A quadcopter carries its battery on a tray that hangs below the body on four posts.

- Posts: 5 mm thick, with M3 threads, on a 105 x 55 mm rectangle centred on the tray. Screws enter from below.
- Battery: 140 mm long, 0.5 kg, standing on its 35 mm wide side along the tray's length.
- Two straps, 20 mm wide and about 2 mm thick, go under the tray and over the battery. They must not be pinched under it.
- Landings reach 2 g, so the tray bears 10 N.
- Mass counts, and the tray works outdoors over wet grass.
- 3,000 trays are needed a year.

Spread over the 105 mm between posts, 10 N bends the tray with 10 × 105 / 8 = 131 N·mm. Carbon-epoxy sheet of 1.5 mm sees about 9 MPa across the slots, so there is no need for ribs or a moulded tray. It is drilled and routed in one set-up.

The straps set the slots: 25 x 3 mm for a 20 x 2 mm strap, in two pairs 55 mm apart. Their inner edges are 36 mm apart, so the straps rise just beside the 35 mm battery.

Between the posts the plate narrows to a 45 mm waist to save mass. Small ears of 3.3 mm radius reach out to the post screws. The price is a web only 1.5 mm wide outside each slot. It is the weakest place, and a hard pull on the strap should be tested there.

The part in build123d (millimetres):

```python
"""Battery plate."""

from build123d import *

SIDES = (1, -1)
CLEAR_D = 3.4
PLATE_T = 1.5
CORNER_R = 1
POST_PITCH = (105, 55)
TRAY_W, TRAY_WAIST_L, TRAY_L = 45, 82, 108
TRAY_EAR_R, TRAY_EAR_FLANK = 3.3, 35
STRAP_PITCH, STRAP_L, STRAP_W = (55, 39), 25, 3


def corners(pitch):
    """The four corners of a centred rectangle."""
    return [(i * pitch[0] / 2, j * pitch[1] / 2) for i in SIDES for j in SIDES]


post_x, post_y = POST_PITCH[0] / 2, POST_PITCH[1] / 2
with BuildPart() as plate:
    with BuildSketch() as outline:
        with BuildLine():
            ear = CenterArc((post_x, post_y), TRAY_EAR_R, 90 + TRAY_EAR_FLANK, -180)
            Polyline((0, TRAY_W / 2), (TRAY_WAIST_L / 2, TRAY_W / 2), ear @ 0)
            Polyline(ear @ 1, (TRAY_L / 2, post_y - 2 * TRAY_EAR_R), (TRAY_L / 2, 0), (0, 0), (0, TRAY_W / 2))
        make_face()
        mirror(about=Plane.XZ)
        mirror(about=Plane.YZ)
        fillet([v for v in outline.vertices() if 1 < abs(v.Y) < post_y and abs(v.X) > 1], 2 * CORNER_R)
        with Locations(*corners(STRAP_PITCH)):
            SlotOverall(STRAP_L, STRAP_W, mode=Mode.SUBTRACT)
    extrude(amount=PLATE_T)
    with Locations(*corners(POST_PITCH)):
        Hole(CLEAR_D / 2)

result = plate.part
```
